Six cooled plates in a vacuum chamber are fed in parallel. One manifold supplies them; another, opposite, collects the water. One design should serve both; 80 a year.

Datum: the column of plate stems, 88.9 mm apart, at mid-height on the chamber's back wall. Insulating tubes lead from them to R 1/4 connectors, whose seats are 132 mm outboard and 67 mm off the wall. The main pipe comes from above, 150 mm outboard, also R 1/4.

The manifold stands on posts that end 52 mm from the wall. The wall can be tapped 167 mm outboard, 177.8 mm above and below datum. A sheet guard is screwed to the manifold's rear, 139 mm outboard, at those heights and datum.

On the return side, an R 1/4 probe must stand in the water of all six plates.

Deionised water with a non-ionic inhibitor, for the mixed metals: 4 litres a minute, 3 bar, 20 to 90 °C.

A straight bar with one long bore replaces a chain of tees. It is sawn from 6061-T6, 45 x 30 x 520 mm, gun-drilled at 10 mm and anodised. In that bore 4 litres a minute flow at 0.85 m/s (66,700 mm³/s / 78.5 mm²).

Six Rp 1/4 ports open on the side that faces the stems. The 30 mm thickness leaves 8.4 mm of metal beside each, which matters because taper threads wedge their ports apart.

Both ends are tapped Rp 1/4. Turned end for end, the same part therefore fits either side.

The probe's port is on the outer face, 236 mm from the middle and 14 mm beyond the last plate's port. On the return side that end points up, toward the outlet, so the probe meets all the water.

Two counterbored M6 holes lie 17 mm outboard of the bore. The guard's three M4 threads sit midway between ports and are blind.

CAD program (CadQuery, mm):

```python
"""Coolant manifold. About its bore; the six side ports face -x."""

import cadquery as cq

BOTH = (-1, 1)
PITCH = {3: 0.5, 4: 0.7, 5: 0.8, 6: 1, 8: 1.25, 10: 1.5, 12: 1.75, 16: 2}
CLEAR = {3: 3.4, 4: 4.5, 5: 5.5, 6: 6.6, 8: 9}
SINK = {4: 8, 5: 10, 6: 11, 8: 15}
PORT_4 = 13.15
PORT_4_CORE = 11.5
SHELF_T = 12.7
SHELF_GAP = 76.2
SHELVES = 6
SHELF_PITCH = SHELF_T + SHELF_GAP
LEVELS = [(k - (SHELVES - 1) / 2) * SHELF_PITCH for k in range(SHELVES)]
RAIL_SCREW = 2 * SHELF_PITCH
MANIFOLD_X, MANIFOLD_IN, MANIFOLD_OUT, MANIFOLD_T, MANIFOLD_L = 330, 18, 27, 30, 520
MANIFOLD_BORE, MANIFOLD_SCREW, MANIFOLD_SINK, PROBE_Z = 10, 17, 6.5, -236
GUARD_SCREW = 319

GUARD_SCREWS_Z = (-RAIL_SCREW, 0, RAIL_SCREW)

half, back = MANIFOLD_L / 2, -MANIFOLD_T / 2

# The faces that are drilled, each with its normal out of the block
top = cq.Workplane("XY", origin=(0, 0, half))
bottom = cq.Workplane("YX", origin=(0, 0, -half))
inlet = cq.Workplane("ZY", origin=(-MANIFOLD_IN, 0, 0))
outlet = cq.Workplane("YZ", origin=(MANIFOLD_OUT, 0, 0))
rear = cq.Workplane("XZ", origin=(0, back, 0))

manifold = (
    cq.Workplane("XY", origin=(-MANIFOLD_IN, 0, 0))
    .box(MANIFOLD_IN + MANIFOLD_OUT, MANIFOLD_T, MANIFOLD_L, centered=(False, True, True))
    .copyWorkplane(top)
    .pushPoints([(0, 0)])
    .hole(MANIFOLD_BORE)
)
for end in (bottom, top):
    manifold = manifold.copyWorkplane(end).pushPoints([(0, 0)]).cboreHole(PORT_4_CORE, PORT_4, 12, 16)

manifold = (
    manifold.copyWorkplane(inlet)
    .pushPoints([(z, 0) for z in LEVELS])
    .cboreHole(PORT_4_CORE, PORT_4, 11, MANIFOLD_IN)
    .copyWorkplane(rear)
    .pushPoints([(MANIFOLD_SCREW, side * RAIL_SCREW) for side in BOTH])
    .cboreHole(CLEAR[6], SINK[6], MANIFOLD_SINK)
    # Blind tapped holes; the core drill goes three pitches further.
    .copyWorkplane(rear)
    .pushPoints([(GUARD_SCREW - MANIFOLD_X, z) for z in GUARD_SCREWS_Z])
    .cboreHole(round(4 - PITCH[4], 1), 4, 10, 10 + 3 * PITCH[4])
    # the thermocouple stands in the outflow of all six plates
    .copyWorkplane(outlet)
    .pushPoints([(0, PROBE_Z)])
    .cboreHole(PORT_4_CORE, PORT_4, 11, MANIFOLD_OUT)
)

result = manifold
```
